Across the upper rear corners of a mesh fence we want a strut that keeps two posts from swaying. The posts end in level lips, 3 mm thick, with their undersides 2,152 mm above the floor. The strut hangs beneath them on one M6 screw at each end, put in from above; the screws are 1,968 mm apart. In plan it runs at 42 degrees to the side fence. When someone leans on that fence with 300 N at 1,330 mm, the strut takes the post's top reaction, in push or pull. A fitter on a ladder can't hold a nut from below. One hundred a year, for dry indoor use.

Taking the post as hinged at the floor, its top reaction is 300 x 1,330 / 2,152 = 185 N, which is 185 / sin 42° = 277 N along the strut. So slenderness matters and strength doesn't.

A square tube of 25 x 25 x 2 mm in S235 has a second moment of 14,800 mm⁴, with its rounded corners, and buckles at about 7.9 kN over this length. It sags less than 1 mm under its own weight. Sawn stock needs no folding or welding.

A rivet nut in the upper wall at each end takes the screw, so nobody needs to reach below. The nuts' 9 mm holes are drilled in a jig at the screws' spacing. The tube runs on 12 mm past each hole, which leaves 7.5 mm of wall beyond it. It is powder coated.

CAD program (build123d, mm):

```python
"""Brace, drawn along z from one sawn end; +y is up when it hangs in the fence."""

from build123d import *

RIVET_NUT = {6: (9, 12), 8: (11, 14)}  # flush head: hole, length
FENCE_X, FENCE_FRONT, FENCE_REAR, FENCE_TOP = 1870, -1085, 1760, 2155  # to the backs of the posts
POST_W = 100
POST_T = 3
PANEL_W = 1195
GATE_W = 930
SIDE_POSTS = [FENCE_FRONT + POST_W / 2 + k * (PANEL_W + POST_W) for k in range(3)]
REAR_POSTS = [s * ((GATE_W + POST_W) / 2 + k * (PANEL_W + POST_W)) for s, k in ((-1, 1), (-1, 0), (1, 0), (1, 1))]
BRACE = 25
BRACE_TAIL = 12
DOWN = (Align.CENTER, Align.CENTER, Align.MAX)


def drill(places, diameter, depth, above=0):
    """Holes down from each place; a tapped hole is drawn at its major diameter."""
    with Locations(*[at * Pos(0, 0, above) for at in places]):
        Cylinder(diameter / 2, depth + above, align=DOWN, mode=Mode.SUBTRACT)


def slab(length, width, radius, z0, z1, at=(0, 0), mode=Mode.ADD):
    with BuildSketch(Plane.XY.offset(z0)) as sketch:
        with Locations(at):
            RectangleRounded(length, width, radius)
    extrude(sketch.sketch, z1 - z0, mode=mode)


def box_tube(width, height, wall, length, radius=None):
    """Hollow section along z, from 0."""
    radius = radius or 2 * wall
    slab(width, height, radius, 0, length)
    slab(width - 2 * wall, height - 2 * wall, radius - wall, 0, length, mode=Mode.SUBTRACT)


ACROSS = Rot(-90, 0, 0)  # looks along a tube's +y
POSTS = [Pos(s * FENCE_X, y, 0) * Rot(0, 0, -s * 90) for s in (-1, 1) for y in SIDE_POSTS] + [Pos(x, FENCE_REAR, 0) for x in REAR_POSTS]
LIP_HOLE = -38
BRACE_ENDS = [[(POSTS[k] * Pos(0, LIP_HOLE, FENCE_TOP - POST_T)).position for k in pair] for pair in ((1, 7), (4, 8))]
BRACE_L = (BRACE_ENDS[0][1] - BRACE_ENDS[0][0]).length

with BuildPart() as brace:
    box_tube(BRACE, BRACE, 2, BRACE_L + 2 * BRACE_TAIL)
    drill([Pos(0, BRACE / 2, BRACE_TAIL + z) * ACROSS for z in (0, BRACE_L)], RIVET_NUT[6][0], 2)

result = brace.part
```
